The power and control units of a washing robot go on one plate, wired on the bench and then lowered into a sealed box. The box floor is 318 x 176 mm inside; its centre is the datum, x across, y to the rear. M5 studs stand at (±68, ±78).

M4 screws, 8 mm long, hold the units through 3.5 mm feet:
- four 15 A motor drivers at x ±92 and ±132, holes at y −35 and 75
- holes 58 mm apart in x: fuse (−114, −64), contactor (−40, −50), minus bar (38, −36), receiver (114, −64)
- fuse block (37, −60), 74 mm apart; control fuse (−30, −78), 36 mm apart

The controller board, 130 x 90 mm at (0, 25), stands on M3 standoffs at (±60, ±40) and (0, ±20) from its centre.

The drivers lose their heat through their feet; the box has no fan. 50 a year.

Heat and threads set the thickness. With no fan, the drivers' heat must pass through the plate into the box floor, so the plate lies flat on it and stays bare metal. I choose 5 mm 6061. An 8 mm screw reaches 4.5 mm into it past the unit's foot, over six turns of M4, and can't touch the floor below.

The plate is 300 x 170 mm. That leaves 9 mm at the sides and 3 mm at front and rear for lowering it in with the wiring done.

It is laser-cut, then drilled and tapped: 20 threads M4 for the units and six M3 for the board's standoffs. Four 5.5 mm holes fit the studs. Under the board, where no heat has to flow, two windows of 48 x 60 mm save weight. A strip between them keeps the board's two middle standoffs.

CAD program (CadQuery, mm):

```python
"""Mounting plate. It leads the drivers' heat into the floor. The centre of the box floor, the brief's datum, lies at y = 180 here."""

import cadquery as cq

SIDES = (-1, 1)
CLEAR = {3: 3.4, 4: 4.5, 5: 5.5, 6: 6.6, 8: 9, 10: 11}  # ISO 273 clearance holes
BOX_YS = (90, 270)
BOX_Y = sum(BOX_YS) / 2
MOUNT_T = 5
MOUNT_SIZE = (300, 170)
MOUNT_STUDS = [(a * 68, BOX_Y + b * 78) for a in SIDES for b in SIDES]
DRIVERS, DRIVER_SPAN = [(x, 200) for x in (-132, 132, -92, 92)], 110  # left track, right track, front brush, rear brush
FUSE, CONTACTOR, MINUS_BAR, RECEIVER, UNIT_SPAN = (-114, 116), (-40, 130), (38, 144), (114, 116), 58
FUSE_BLOCK = (37, 120)
BLOCK_SPAN = 74
CONTROL_FUSE, CONTROL_SPAN = (-30, 102), 36
BOARD = (130, 90)
BOARD_AT = (0, 205)
BOARD_HOLES = [(a * (BOARD[0] / 2 - 5), b * (BOARD[1] / 2 - 5)) for a in SIDES for b in SIDES] + [(0, s * 20) for s in SIDES]

UNIT_SPANS = {**dict.fromkeys((FUSE, CONTACTOR, MINUS_BAR, RECEIVER), UNIT_SPAN), FUSE_BLOCK: BLOCK_SPAN, CONTROL_FUSE: CONTROL_SPAN}
UNIT_HOLES = [(x + s * span / 2, y) for (x, y), span in UNIT_SPANS.items() for s in SIDES] + [(x, y + s * DRIVER_SPAN / 2) for x, y in DRIVERS for s in SIDES]

windows = (
    cq.Workplane("XY")
    .pushPoints([(BOARD_AT[0] + s * 34, BOARD_AT[1]) for s in SIDES])
    .rect(48, 60)
    .extrude(MOUNT_T)
    .edges("|Z")
    .fillet(10)
)
plate = (
    cq.Workplane("XY", origin=(0, BOX_Y, 0))
    .rect(*MOUNT_SIZE)
    .extrude(MOUNT_T)
    .edges("|Z")
    .fillet(6)
    .cut(windows)
)
for d, points in ((CLEAR[5], MOUNT_STUDS), (4, UNIT_HOLES), (3, [(BOARD_AT[0] + x, BOARD_AT[1] + y) for x, y in BOARD_HOLES])):
    plate = plate.faces(">Z").workplane(origin=(0, 0, MOUNT_T)).pushPoints(points).hole(d)

result = plate
```
